A 5-inch freestyle quadcopter needs an anticlockwise propeller, seen from above, that pulls 15 N at 30,000 rpm from a motor with 0.2 N m at its peak. It sits on a flat seat 11 mm across, on a 5 mm shaft that rises 12.2 mm above the seat, and a nut 6 mm high with an 11.4 mm flange clamps it; the nearest body panel is 67.9 mm from the axis and the next rotor's axis 139 mm away. Owners break them often, in grass and against branches, so it must be cheap and tough; two go on each craft, 6,000 a year before spares.

Toughness and price point to injection-moulded polycarbonate. Three blades reach 64.7 mm from the axis, 3.2 mm short of the nearest panel. From 40 mm outward their pitch is about 100 mm a turn.

The hub is 13 mm across and 6 mm high, so the nut gets its full thread. It is gated on the axis, which feeds the three blades alike and helps balance, and the 5.1 mm bore is drilled afterwards.

The blades are cambered, with a round nose and a thin tail. Their thickest part falls from 2.2 mm at the root to 1 mm near the tip. I keep that 1 mm so that the melt reaches the end, though a thinner tip would be more efficient.

At full speed about 0.8 g of blade, centred 31 mm out, pulls with 0.0008 x 0.031 x 3,142² = 245 N. Over roughly 14 mm² of root that is 17 MPa. Thrust adds bending, so an overspeed test must confirm the root.

The part in CadQuery (millimetres):

```python
"""Propeller CCW."""

import math
import cadquery as cq

SIDES = (1, -1)  # upper and lower face of the blade
SHAFT_D = 5
HUB_D, HUB_H, BLADES = 13, 6, 3
BLADE_ROWS = [(4.6, 3.2, 4.9, -3, 1.1, 2.2), (9, 4.9, 5.1, -3.9, 0.8, 1.9), (14, 6.5, 5.4, -4.8, 0.6, 1.6), (21, 7.5, 5.4, -5, 0.6, 1.4),
              (30, 7.6, 5.2, -4.3, 0.6, 1.25), (40, 6.7, 4.8, -3.3, 0.8, 1.15), (50, 5, 3.8, -3, 1.2, 1.05), (58, 2.9, 3, -3.3, 1.3, 1),
              (62.5, 1.2, 2.5, -3.6, 1.3, 1), (64.6, -0.8, 2, -3.8, 1.3, 1)]  # 1 thick along the spine out to the tip
BLADE_EDGE, BLADE_CAMBER, BLADE_CREST, BLADE_STATIONS = 0.3, 0.05, 0.3, 12  # the aerofoil: its edges, its camber and its thickest place
BLADE_WALL, BLADE_NOSE, BLADE_TAIL = 1, 1, 1.1  # the least wall that the melt fills, between the round nose and the tapered tail
HUB_BORE = SHAFT_D + 0.1


def blade_line(row, share):
    """A point of a blade section's camber line, and the way up from it."""
    _, lead_t, lead_z, trail_t, trail_z, _ = row
    chord = cq.Vector(trail_t - lead_t, trail_z - lead_z)
    up = cq.Vector(chord.y, -chord.x).normalized()
    return cq.Vector(lead_t, lead_z) + chord * share + up * (4 * BLADE_CAMBER * chord.Length * share * (1 - share)), up


def blade_thickness(row, share):
    """A round nose, a body that falls from its crest to the least wall, and a tapered tail."""
    chord, crest = math.dist(row[1:3], row[3:5]), row[5]
    body = crest + (BLADE_WALL - crest) * ((share - BLADE_CREST) / (1 - BLADE_CREST)) ** 2
    nose = 1 - max(0, 1 - share * chord / BLADE_NOSE) ** 2.5
    tail = 1 - max(0, 1 - (1 - share) * chord / BLADE_TAIL) ** 2
    return BLADE_EDGE + (body - BLADE_EDGE) * nose * tail


def blade_section(row):
    shares = [(1 - math.cos(math.pi * k / BLADE_STATIONS)) / 2 for k in range(BLADE_STATIONS + 1)]
    upper, lower = [[], []]
    for points, way in zip((upper, lower), SIDES):
        for share in shares:
            middle, up = blade_line(row, share)
            points.append((middle.x, middle.y + way * blade_thickness(row, share) / 2 / up.y))
    return (
        cq.Workplane("YZ", origin=(row[0], 0, 0))
        .spline(upper)
        .lineTo(*lower[-1])
        .spline(lower[::-1])
        .close()
        .val()
    )


def blade():
    return cq.Workplane(obj=cq.Solid.makeLoft([blade_section(row) for row in BLADE_ROWS]))


def make_propeller_ccw():
    propeller = (
        cq.Workplane("XY")
        .circle(HUB_D / 2)
        .extrude(HUB_H, taper=0.6)
        .faces(">Z")
        .workplane(origin=(0, 0, HUB_H))
        .cskHole(HUB_BORE, HUB_BORE + 0.6, 90)
    )
    one_blade = blade()
    for k in range(BLADES):
        propeller = propeller.union(one_blade.rotate((0, 0, 0), (0, 0, 1), 360 / BLADES * k))
    return propeller


result = make_propeller_ccw()
```
